- Fixed half of a hinge for an incubator's inner glass door. Two hinges per door, 250 mm apart; 6,000 leaves a year.
- Datum: the pin's axis, upright, 8.85 mm in front of a flat steel frame, and the hinge's mid-height.
- Pin: 4 mm rivet with a grip of 60 mm.
- The moving knuckle, 7.3 mm across, takes the middle 30 mm of the pin with its washer and play.
- The frame has two M4 nuts 8 mm outboard of the axis, 18 mm above and below the middle. Screw heads are 8 mm across.
- The pane's edge is 5 mm inboard of the axis. The outer door's seal begins 15 mm outboard.
- Load: 50 N down on the open door's free edge, 405 mm from the axis, plus 21 N of door at 205 mm. The top hinge takes (50 x 405 + 21 x 205)/250 = 98 N, square to the pin, at any angle up to 144°.
- Humid air escapes here; wiped with ethanol.

The leaf has to hold a pin well off the frame in a strip only 20 mm wide, between the pane and the outer door's seal. An L of 1.5 mm stainless 304 does this, with its knuckles curled from the same sheet. At 6,000 a year a progressive die can pierce, curl and bend it in one run.

- **Knuckles.** There are two, 15 mm long, at the ends, with a 4.3 mm bore for the 4 mm pin. The upright web is cut away between them, because the moving knuckle would strike it.
- **Web.** It stands on the pane's side and clears the glass by 1.35 mm.
- **Foot.** It reaches 13.5 mm outboard, enough to surround the screws and stay clear of the seal. The screw heads just pass the knuckles, with 0.35 mm.
- **Strength.** The pull has its longest lever with the door about 20° open. Where the two 15 mm webs meet the foot it gives 98 x 8.6/(30 x 1.5²/6) = 75 MPa. The 71 N down adds 71 x 8.1/(1.5 x 15²/6) = 10 MPa to the lower one, still well under the yield of 304.

The model, in FreeCAD:

```python
"""Frame leaf."""

import math

import FreeCAD as App
import Part
from FreeCAD import Vector

PLATE = 1.5
GLASS = 5
GLASS_BACK = -5
PAD_SET = 1
KNUCKLE_GAP = 0.15
GLASS_FRONT = GLASS_BACK - GLASS
GLASS_PIN = 4
GLASS_LEAF_HEIGHT = 60
GLASS_SCREW_PITCH = 36
GLASS_AXIS = (-205, GLASS_FRONT - PAD_SET + GLASS_PIN / 2 + KNUCKLE_GAP)
GLASS_LEAF_X = 213


def pairs(middles, pitch):
    return [middle + side * pitch / 2 for middle in middles for side in (-1, 1)]


def arc(centre, radius, *angles):
    """Arc through the points at three angles, in degrees."""
    points = [
        centre + Vector(radius * math.cos(math.radians(a)), radius * math.sin(math.radians(a)), 0)
        for a in angles
    ]
    return Part.Arc(*points).toShape()


def line(start, end):
    return Part.LineSegment(Vector(*start), Vector(*end)).toShape()


def outer_spans(height):
    return [(-height / 2, -height / 4), (height / 4, height / 2)]


foot, half = -GLASS_AXIS[1], GLASS_LEAF_HEIGHT / 2
r = GLASS_PIN / 2 + KNUCKLE_GAP
outer = r + PLATE
end, side = -13.5, -1

# Knuckle section: the curl round the pin, the leg and the bend into the plate
pin = Vector(0, 0, 0)
bend = Vector(r - PLATE, foot - 2 * PLATE, 0)
section = Part.Face(Part.Wire([
    line((r, 0, 0), (r, bend.y, 0)),
    arc(bend, PLATE, 0, 45, 90),
    line((bend.x, foot - PLATE, 0), (side, foot - PLATE, 0)),
    line((side, foot - PLATE, 0), (side, foot, 0)),
    line((side, foot, 0), (bend.x, foot, 0)),
    arc(bend, 2 * PLATE, 90, 45, 0),
    line((outer, bend.y, 0), (outer, 0, 0)),
    arc(pin, outer, 360, 225, 90),
    line((0, outer, 0), (0, r, 0)),
    arc(pin, r, 90, 225, 360),
]))

leaf = Part.makeBox(side - end, PLATE, 2 * half, Vector(end, foot - PLATE, -half))
knuckles = [
    section.translated(Vector(0, 0, low)).extrude(Vector(0, 0, high - low))
    for low, high in outer_spans(2 * half)
]
leaf = leaf.multiFuse(knuckles).removeSplitter()

holes = [
    Part.makeCylinder(
        4.5 / 2, 3 * PLATE,
        Vector(-GLASS_LEAF_X - GLASS_AXIS[0], foot - 2 * PLATE, z), Vector(0, 1, 0),
    )
    for z in pairs([0], GLASS_SCREW_PITCH)
]
leaf = leaf.cut(Part.makeCompound(holes))

result = leaf
Part.show(result)
```
